Top cover of a rover's body; it seals the body and carries the equipment above. Five a year, outdoors.

Datum: above the rocker axis; x forward, y left. Body: x = −245 to 168, y = ±170; its front panel stands out to x = 169.

Screws into the frame below, on a bed of silicone sealant:
- M4: x = −193.5, −48.5, 157.5 at y = ±162.5; x = −237.5, 160.5 at y = 0, ±100.
- M5, through a beam: x = −3, 87 at y = ±162.5.

Equipment, with M4 screws from above and no access below:
- Mast: (−86 ± 18, ±54).
- Battery case, foot 112 × 202 about (−255, −62), 1.1 kg pack: screws ±43.75, ±48 from there. It sits flat.
- Pivot flange at (−146, 0): 38 mm circle, 60°, 180°, 300°.

Passages:
- 9 mm grommets: (42, 50), (−42, 20), (−260, −154.5).
- 22 mm button: (−214, 82).
- 16 mm antenna stud: (−280, 110).

The case foot reaches back to x = −311, well behind the body, so the deck overhangs to −315 and supports all of it. At the sides it ends flush with the body; in front it ends 1 mm behind the front panel's face.

I choose 3 mm 5052-H32, laser-cut and anodised. Two frame screws, at (−237.5, −100) and (−237.5, 0), lie under the case and must be flush. An M4 countersink is 2.2 mm deep, so it would cut right through 1.5 mm sheet. The thickness also stiffens the overhang.

The eleven equipment screws have no access from below, so their threads are nuts pressed into 5.4 mm holes. Frame screws have clearance holes of 4.5 and 5.5 mm. Button and antenna get 0.3 and 0.4 mm of play, and the grommet holes are cut to size. All holes come off the laser; the two countersinks follow in a jig.

The model, in build123d:

```python
"""Deck."""

import math
from collections import namedtuple
from build123d import *

PITCHES = {2.5: 0.45, 3: 0.5, 4: 0.7, 5: 0.8, 6: 1, 12: 1.5, 16: 1.5, 20: 1.5}
CLEAR = {2.5: 2.9, 3: 3.4, 4: 4.5, 5: 5.5, 6: 6.6}
FLANGE_PCD = 38
BAR_X = -146
BODY_REAR = -245
BODY_FRONT = 168
BODY_W = 340
DECK_REAR = -315
PANEL_T = 1.5
DECK_T = 3
RAIL = 12
PANEL_CORNER = 2
BODY_X = (BODY_REAR + BODY_FRONT) / 2
RAIL_L, RAIL_Y = BODY_FRONT - BODY_REAR - 2 * PANEL_T, BODY_W / 2 - PANEL_T - RAIL / 2
POST_X = RAIL_L / 2 - RAIL / 2
DECK_SCREWS = (-155, -10, 196)
CROSS_DECK_SCREWS = (-100, 0, 100)
BEAM_X = 42
BEAM_H = 30
BEAM_BOLT_X = 1.5 * BEAM_H
MAST_X = -86
MAST_SCREWS = (36, 108)
BOX_X = -255
BOX_Y = -62
BUSH_HOLE = 9
ARM_BUSH, LIDAR_BUSH = (BEAM_X, 50), (-42, 20)
STOP_BUTTON, STOP_HOLE = (-214, 82), 22.3
ANTENNA_AT = (-280, 110)
Pack = namedtuple("Pack", "width length height")
ARM_PACK = Pack(62, 165, 56)
STRAP_FOOT = 18
STRAP_PITCH = 96
STRAP_PLAY = 0.5
CLINCH_HOLE = 5.4
PACK_LEAD = (-260, -154.5)
PORT_D = 16
Turned = namedtuple("Turned", "outside bore")
Holes = namedtuple("Holes", "places d depth thread sink ream", defaults=(0, 0, False))


def polar(r, angle):
    return Vector(r * math.cos(math.radians(angle)), r * math.sin(math.radians(angle)))


def half_section(shape):
    """The face that is revolved about Z; without a bore it reaches the axis."""
    inside = shape.bore or [(0, shape.outside[0][1]), (0, shape.outside[-1][1])]
    return Face(Wire.make_polygon([(d / 2, 0, z) for d, z in (*shape.outside, *inside[::-1])]))


def ring_of(pcd, count, z=0.0, first=45):
    return [Pos(polar(pcd / 2, first + 360 * k / count)) * Pos(0, 0, z) for k in range(count)]


def grid_of(dx, dy, z=0.0):
    return [Pos(x, y, z) for x in (-dx / 2, dx / 2) for y in (-dy / 2, dy / 2)]


def lifted(places, z):
    return [place * Pos(0, 0, z) for place in places]


def clear(places, size, depth, sunk=False):
    return Holes(places, CLEAR[size], depth, sink=2.24 * size * sunk)


def drill(*patterns):
    """Cuts the patterns into the part that is being built; each hole runs down its place's z."""
    for p in patterns:
        core = p.d - PITCHES[p.d] if 0 < p.thread < p.depth else p.d
        mouth = [(p.sink, 1), (p.sink, 0), (p.d, (p.d - p.sink) / 2)] if p.sink else [(p.d, 1)]
        thread = [(p.d, -p.thread), (core, -p.thread)] * (core < p.d)
        cutter = Solid.revolve(half_section(Turned([*mouth, *thread, (core, -p.depth)], [(0, 1), (0, -p.depth - 0.3 * core)])), 360, Axis.Z)
        with Locations(*p.places):
            add(cutter, mode=Mode.SUBTRACT)


def pierced(outline, *holes):
    """A flat outline less round holes, given as (diameter, places)."""
    with BuildSketch() as sketch:
        add(outline)
        for d, places in holes:
            with Locations(*places):
                Circle(d / 2, mode=Mode.SUBTRACT)
    return sketch.sketch


def panel(x0, x1, y0, y1, corner=PANEL_CORNER):
    with BuildSketch() as sketch:
        with Locations(((x0 + x1) / 2, (y0 + y1) / 2)):
            RectangleRounded(x1 - x0, y1 - y0, corner)
    return sketch.sketch


def plate_part(outline, thickness, *patterns):
    with BuildPart() as part:
        extrude(outline, thickness, dir=(0, 0, 1))
        drill(*patterns)
    return part.part


FLANGE_SCREWS = ring_of(FLANGE_PCD, 3, first=60)
BEAM_BOLTS = [Pos(BEAM_X + x, y) for x in (-BEAM_BOLT_X, BEAM_BOLT_X) for y in (-RAIL_Y, RAIL_Y)]
CROSS_HOLES = [Pos(BODY_X + x, y) for x in (-POST_X, POST_X) for y in CROSS_DECK_SCREWS]
DECK_HOLES = [Pos(BODY_X + x, y) for x in DECK_SCREWS for y in (-RAIL_Y, RAIL_Y)]
MAST_HOLES = [Pos(MAST_X, 0) * p for p in grid_of(*MAST_SCREWS)]


def strap_holes(pack):
    return grid_of(pack.width + STRAP_PLAY + 2 * PANEL_T + STRAP_FOOT + 4, STRAP_PITCH)


def moved_to(point, places):
    return [Pos(*point) * place for place in places]


BOX_HOLES = moved_to((BOX_X, BOX_Y), strap_holes(ARM_PACK))
DECK_NUTS = MAST_HOLES + BOX_HOLES + moved_to((BAR_X, 0), FLANGE_SCREWS)
UNDER_CASE, BESIDE_CASE = CROSS_HOLES[:2], CROSS_HOLES[2:]
DECK_SINKS = clear(lifted(UNDER_CASE, DECK_T), 4, DECK_T, sunk=True)


def deck_outline():
    return pierced(panel(DECK_REAR, BODY_FRONT, -BODY_W / 2, BODY_W / 2), (CLEAR[4], DECK_HOLES + BESIDE_CASE),
                   (CLEAR[5], BEAM_BOLTS), (CLINCH_HOLE, DECK_NUTS), (BUSH_HOLE, [ARM_BUSH, LIDAR_BUSH, PACK_LEAD]),
                   (STOP_HOLE, [STOP_BUTTON]), (PORT_D + 0.4, [ANTENNA_AT]))


result = plate_part(deck_outline(), DECK_T, DECK_SINKS)
```
